- The half of a plug-in coupling that sits on a ball screw's drive end.
- Datum: the rear face of a locknut, on which it seats. The shaft is 7.98 mm, ends 12 mm behind the datum, and has a 2 x 2 x 10 key centred at 6.
- A polyurethane spider, 31 mm across and 10 long, has six 30-degree lobes round a 19.6 mm core.
- The opposite half enters with three 30-degree jaws, 20 to 32 mm in diameter and 11 long. Its body's face is 24 mm behind the datum.
- Motor and this hub meet blind, at any angle, and must find each other.
- Torque 2.5 N m peak, reversing, without backlash, up to 3,000 rpm. A 44 mm bore surrounds it.
- It is fixed before the housing goes on, with free access from the side.
- 300 a year.

A key alone would rattle when the torque reverses, so the hub grips the shaft and the key is only the safeguard. It is turned and milled from 7075-T6, slit, and its keyway broached.

An M4 screw of class 12.9, 11 mm off the axis, closes a 1.5 mm slit. At 4 N m it pulls about 5 kN, and friction then holds roughly 0.15 × 5,000 × 0.008 = 6 N m, over twice the peak. The slit comes out between two jaws, so no jaw bridges it. If the grip failed, the key would load its seat with about 98 MPa, which 7075 bears.

The body is 12 mm long, as the shaft is. Three jaws of 30 degrees, 11 long, leave 90-degree gaps, each for two lobes and one opposite jaw. They reach to 1 mm from the other half. Flanks flare by 1 mm at the mouth, and so do the spider's, so the halves turn into line if they meet within about 7 degrees (2 mm at a radius of 15.5 mm). At other angles flat end meets flat end. The motor is then turned by hand under a light push, at most a third of a turn, until the jaws drop in, and turned back to its screw holes; the free ball screw follows. The outside is 32 mm, which leaves 6 mm all round.

The part in FreeCAD (millimetres):

```python
"""Screw hub."""

import math
import FreeCAD as App
import Part
from FreeCAD import Vector

LEAD_IN = 0.5
CLEAR = {4: 4.5, 5: 5.5, 6: 6.6}  # clearance holes
DRIVE_D = 8
HUB_D = 32
SCREW_HUB_L = 12
JAW_L, JAW_BORE, JAWS, JAW_ANGLE, JAW_LEAD_IN = 11, 20, 3, 30, 1
SLIT_W, SLIT_END = 1.5, 11
CLAMP_D = 4
CLAMP_Y = 11
CLAMP_SEAT = 4
CLAMP_NOTCH = 8
KEYS = {8: (2, 1.2, 1), 14: (5, 3, 2.3)}  # DIN 6885 by shaft: width, depth in the shaft, depth in the hub
JAW_PLACES = [90 + k * 360 / JAWS for k in range(JAWS)]


def chamfered(contour):
    """A contour's corners as (x, diameter), with its chamfers drawn out."""
    out = []
    for k, (x, d, *size) in enumerate(contour):
        if not size:
            out.append((x, d))
            continue
        for other in (contour[k - 1], contour[(k + 1) % len(contour)]):
            dx, dr = other[0] - x, (other[1] - d) / 2
            step = size[0] / math.hypot(dx, dr)
            out.append((x + dx * step, d + 2 * dr * step))
    return out


def half_section(outside, inside):
    """The face that is revolved about X; both contours run toward +X."""
    corners = [Vector(x, d / 2, 0) for x, d in chamfered(outside + inside[::-1])]
    corners.reverse()
    return Part.Face(Part.makePolygon(corners + corners[:1]))


def hub_outside(length):
    return [(0, HUB_D, LEAD_IN), (length + JAW_L, HUB_D, LEAD_IN)]


def hub_inside(bore, length):
    return [(0, bore, LEAD_IN), (length, bore), (length, JAW_BORE), (length + JAW_L, JAW_BORE, LEAD_IN)]


def sectors(x, places, angle, radius, wider=0):
    """Outlines of wedges across the axis, each `angle` wide about its place, their flanks moved out by `wider`."""
    half = math.radians(angle / 2)
    apex = -wider / math.sin(half)
    tip = [Vector(x, apex, 0), *[Vector(x, radius, way * (radius - apex) * math.tan(half)) for way in (-1, 1)]]
    outline = Part.makePolygon(tip + tip[:1])
    return [outline.rotated(Vector(0, 0, 0), Vector(1, 0, 0), place) for place in places]


def flared(x, way, places, angle):
    """The mouths of such wedges at x, widened to a lead-in; `way` points into the piece."""
    return zip(sectors(x, places, angle, HUB_D, JAW_LEAD_IN), sectors(x + way * JAW_LEAD_IN, places, angle, HUB_D))


bore = DRIVE_D
length = SCREW_HUB_L

key_w, _, key_depth = KEYS[bore]
gaps, gap_angle = [a + 180 / JAWS for a in JAW_PLACES], 360 / JAWS - JAW_ANGLE
hub = half_section(hub_outside(length), hub_inside(bore, length)).revolve(Vector(0, 0, 0), Vector(1, 0, 0), 360)
for outline in sectors(length, gaps, gap_angle, HUB_D):
    hub = hub.cut(Part.Face(outline).extrude(Vector(JAW_L, 0, 0)))
for mouth in flared(length + JAW_L, -1, gaps, gap_angle):
    hub = hub.cut(Part.makeLoft(list(mouth), True, True))

# keyway and slit
hub = hub.cut(Part.makeBox(length, key_w, bore / 2 + key_depth, Vector(0, -key_w / 2, 0)))
hub = hub.cut(Part.makeBox(length, HUB_D, SLIT_W, Vector(0, -SLIT_END, -SLIT_W / 2)))

# notch for the clamp screw's head, open toward +Y
x, r = length / 2, CLAMP_NOTCH / 2
left, right = Vector(x - r, CLAMP_Y, CLAMP_SEAT), Vector(x + r, CLAMP_Y, CLAMP_SEAT)
far = Vector(0, HUB_D, 0)
notch = Part.Wire([
    Part.Arc(left, Vector(x, CLAMP_Y - r, CLAMP_SEAT), right).toShape(),
    Part.LineSegment(right, right + far).toShape(),
    Part.LineSegment(right + far, left + far).toShape(),
    Part.LineSegment(left + far, left).toShape(),
])
hub = hub.cut(Part.Face(notch).extrude(Vector(0, 0, HUB_D)))

# clamp screw: clearance hole down to the slit, core hole below it
hub = hub.cut(Part.makeCylinder(CLEAR[CLAMP_D] / 2, CLAMP_SEAT, Vector(x, CLAMP_Y, 0)))
hub = hub.cut(Part.makeCylinder(CLAMP_D / 2, HUB_D, Vector(x, CLAMP_Y, 0), Vector(0, 0, -1)))

result = hub.removeSplitter()
Part.show(result)
```
